On a robot's beam a trolley runs between two end buffers, and its toothed belt is tensioned by a jack screw. One part is wanted for all three places, standing on the beam's steel deck. Heights are from the deck.
- End places: holds a 40 mm buffer by its M8 stud, 20 mm long, centred at 46 mm.
- The trolley with its load, 152 kg, may strike at 1.1 m/s; the buffer gives 15 mm.
- Belt place: an M8 jack screw at 17 mm pushes the idler's slider with up to 1.5 kN along the beam.
- The deck is a weldable structural steel plate.
- Indoors, dusty.
- 300 a year.

The hardest case is the buffer. The trolley brings 0.5 x 152 x 1.1² = 92 J; over 15 mm of a linear spring that peaks at 2 x 92/0.015 = 12.3 kN, acting 46 mm above the deck.

A plate standing on its end, welded at the foot, takes this in plain bending. At 36 mm wide and 25 mm thick its foot sees 12,300 x 46/3,750 = 151 MPa. S235 would leave a factor of only 1.5, so I use S355, with 2.3.

The plate is laser-cut, 62 mm high, with its top corners rounded to 5 mm. Two M8 threads go right through, at 17 and 46 mm. The 25 mm thickness takes the whole buffer stud. Each place uses one thread and leaves the other empty, which costs less than keeping two versions.

CAD program (CadQuery, mm):

```python
"""Stop block, drawn lying down: its foot is at Y = 0, heights above the deck run along +Y, and the threads run along Z."""

import cadquery as cq

STOP_W = 36
STOP_T = 25
STOP_BLOCK_H = 62
STOP_BLOCK_LEVELS = (17, 46)
STOP_BLOCK_HOLES = [(0, y) for y in STOP_BLOCK_LEVELS]
d = 8
corner = 5

result = (
    cq.Workplane("XY")
    .box(STOP_W, STOP_BLOCK_H, STOP_T, centered=(True, False, False))
    .edges("|Z and >Y")
    .fillet(corner)
    .faces(">Z")
    .workplane(origin=(0, 0, 0))
    .pushPoints(STOP_BLOCK_HOLES)
    .hole(d)
)
```
